Inside a toy robot's upper arm, a pawl has to hold the arm on a notched acetal wheel and click over when a child turns it, at 0.05 to 0.07 N m in either direction. Seen from the shoulder axis with the arm hanging, the wheel has 15 notches between radii of 8.4 and 9.5 mm, with flanks 35 degrees from the tangent; a pivot moulded in the arm, 3.6 mm thick, stands 13.5 mm in front and 9.5 up, and a coil spring of 5 mm diameter, straight above the axis, pushes down from a stop 23 mm up with 6 N at a length of 10 mm. The arm leaves 6.2 mm of width, everything is greased, and 200,000 are wanted yearly.

The click should feel the same both ways and last for years of play, so the pawl gets a round nose and sits under the spring. I mould it in nylon, which is tough and pairs well with the acetal wheel.

The nose has a radius of 2 mm. It rests on both flanks of a notch, with its centre 10.9 mm above the axis. The spring stands right over it, 13.5 mm from the pivot, but in turning only one flank bears, 1.1 mm behind or in front of the spring's line. So 5.6 N reaches the wheel when the hand swings forward, and 6.4 N when it swings back. Turning takes 5.6 × 10.9 × tan 35° = 43 N mm forward and 49 back. With a friction of 0.2 it takes 5.6 × (9.2 × tan 46.3° + 1.1) = 60 forward and 69 back, so the click is about a seventh stiffer backward. The flanks are touched about 9.2 mm up, nearly level with the pivot, so side thrust neither lifts the pawl nor digs it in.

The spring's seat lies 13 mm up, which gives the fitted length of 10 mm. Walls 2.5 mm high on either side keep the coil in place. The jaw is 5.8 mm wide, which keeps it upright and covers the wheel. Its eye is bored 3.75 mm.

CAD program (CadQuery, mm):

```python
"""Jaw. A greased pawl, whose spring presses its round nose into the hub's notches: the arm swings with the hub, and clicks over at 0.05 to 0.07 N m.
Its pivot lies on the line of the side thrust, so that this neither cocks nor locks it. The arm clicks all the way round."""

import math
import cadquery as cq

RIB_DRAFT = 0.5
STAR_TIP = 9.5
STAR_ROOT = 8.4
STAR_FLANK = 35
STAR_X0 = -6
STAR_X1 = -0.2
JAW_PIVOT = (-13.5, STAR_TIP)
JAW_PIN_D = 3.6
JAW_NOSE = 2
JAW_SEAT = 13
JAW_SPRING_D = 5


def rim(outline, d, inset):
    """A closed, counter-clockwise outline of corners (y, z), drawn in by inset, at x = d."""
    points = [cq.Vector(*p) for p in outline]
    corners = []
    for k, p in enumerate(points):
        a, b = (p - points[k - 1]).normalized(), (points[(k + 1) % len(points)] - p).normalized()
        q = p + cq.Vector(-a.y - b.y, a.x + b.x) * (inset / (1 + a.dot(b)))
        corners.append(cq.Vector(d, q.x, q.y))
    return corners


def prism(outline, d0, d1, draft=RIB_DRAFT):
    """The outline at d0, drawn out to d1 and narrowing on the way."""
    low, high = rim(outline, d0, 0), rim(outline, d1, abs(d1 - d0) * math.tan(math.radians(draft)))
    sides = [[low[k - 1], low[k], high[k], high[k - 1]] for k in range(len(low))]
    faces = [cq.Face.makeFromWires(cq.Wire.makePolygon(p, close=True)) for p in [low, *sides, high]]
    return cq.Workplane(obj=cq.Solid.makeSolid(cq.Shell.makeShell(faces)))


def post(at, d0, d1, diameter, draft=RIB_DRAFT):
    """A round post of that diameter at d0, narrowing toward d1."""
    tip = diameter / 2 - (d1 - d0) * math.tan(math.radians(draft))
    return cq.Workplane(obj=cq.Solid.makeCone(diameter / 2, tip, d1 - d0, cq.Vector(d0, *at), cq.Vector(1, 0, 0)))


def bore(at, d0, d1, diameter):
    """A true bore for a pin, with a lead-in at each open end."""
    r = diameter / 2
    return (
        cq.Workplane("XY", origin=(0, *at))
        .polyline([(d0 - 0.1, 0), (d0 - 0.1, r + 0.4), (d0 + 0.3, r),
                   (d1 - 0.3, r), (d1 + 0.1, r + 0.4), (d1 + 0.1, 0)])
        .close()
        .revolve(360, (0, 0), (1, 0))
    )


(y, z), t, w = JAW_PIVOT, (STAR_X1 - STAR_X0) / 2, JAW_SPRING_D / 2 + 0.25
nose = STAR_ROOT + JAW_NOSE / math.cos(math.radians(STAR_FLANK)) + 0.02
arm = [(y, z - 1), (-8, z), (-4, nose - 0.6), (w + 1.1, nose - 0.6), (w + 1.1, JAW_SEAT + 2.5), (w, JAW_SEAT + 2.5), (w, JAW_SEAT),
       (-w, JAW_SEAT), (-w, JAW_SEAT + 2.5), (-w - 1.1, JAW_SEAT + 2.5), (-w - 1.1, JAW_SEAT), (y, z + 2.8)]
jaw = (
    prism(arm, -t, t)
    .union(post(JAW_PIVOT, -t, t, JAW_PIN_D + 3))
    .union(post((0, nose), -t, t, 2 * JAW_NOSE))
    .cut(bore(JAW_PIVOT, -t, t, JAW_PIN_D + 0.15))
)

result = jaw
```
